We need a bracing wall across a grapple's rotator housing. Datum: the turning axis, on top of the ring flange; x forward, y across, z up.

- It joins the flange at z = 0 and two upright side walls whose inner faces are at y = ±192.
- Behind it a rotary joint's foot reaches x = 108. In front a motor flange begins at x = 141.
- Above lies a plate whose underside is 284 mm high at x = 0 and rises forward at 14 degrees. There is no joint to it.
- Two 20 mm hoses cross on each side: one at y = ±112, z = 168, the other slanting through near y = ±102, z = 225.

A swinging load pushes the tops of the side walls sideways with 59 kN. It works outdoors, in oil and dust. Sixty a year.

The wall must stop the housing from racking, in a slot only 33 mm long, and still let four hoses through.

I cut it by plasma from 15 mm S355, weld it in and paint it. At x = 114 to 129 it stands 6 mm from the joint's foot and 12 mm from the motor. A fillet with a 7 mm throat is 10 mm wide, so along the flange it runs the whole length in front, but behind it is left out from y = -40 to 40, where the joint's foot would land on it. The blank is 383.7 mm wide, which leaves 0.15 mm a side for welding. Its top is cut square at 312.5 mm, just under the sloping plate at the wall's rear face, so no bevel is needed.

Each side gets one window, 90 mm wide and from z = 130 to 275, which takes both hoses. Corners have a radius of 25 mm. Between the windows 154 mm of plate remains. Above the windows only 37.5 mm is left, free of the sloping plate, so I don't count on it to keep the web's top from turning. If that middle web alone took the 59 kN at the wall's top edge, bending over the 182.5 mm down to the windows' foot would give 59,000 × 182.5 / 59,300 = 182 MPa, about half of the steel's 355 MPa yield, so 15 mm is enough.

The part in build123d (millimetres):

```python
"""Front cross wall, drawn flat: x across, y up from the flange, z forward from the wall's rear face, which stands 114 mm before the turning axis."""

from math import cos, radians, tan
from build123d import *

FIT = 0.15  # root gap between plates that are welded
HOUSING_H = 310
TILT = 14
WALL_Y = 212
WALL_T = 20
CROSS_WALL_X, CROSS_WALL_T, CROSS_WINDOW_Y, CROSS_WINDOW_W, CROSS_WINDOW_Z = 121.5, 15, 122, 90, 130
TOP_T = 25


def under_top(x):
    """Height of the underside of the housing's top plate."""
    return HOUSING_H + x * tan(radians(TILT)) - TOP_T / cos(radians(TILT))


x = CROSS_WALL_X
window_height = 145

with BuildPart() as wall:
    with BuildSketch():
        Rectangle(2 * (WALL_Y - WALL_T - FIT), under_top(x - CROSS_WALL_T / 2) - FIT, align=(Align.CENTER, Align.MIN))
        with Locations(*((side * CROSS_WINDOW_Y, CROSS_WINDOW_Z) for side in (-1, 1))):
            RectangleRounded(CROSS_WINDOW_W, window_height, 25, align=(Align.CENTER, Align.MIN), mode=Mode.SUBTRACT)
    extrude(amount=CROSS_WALL_T)

result = wall.part
```
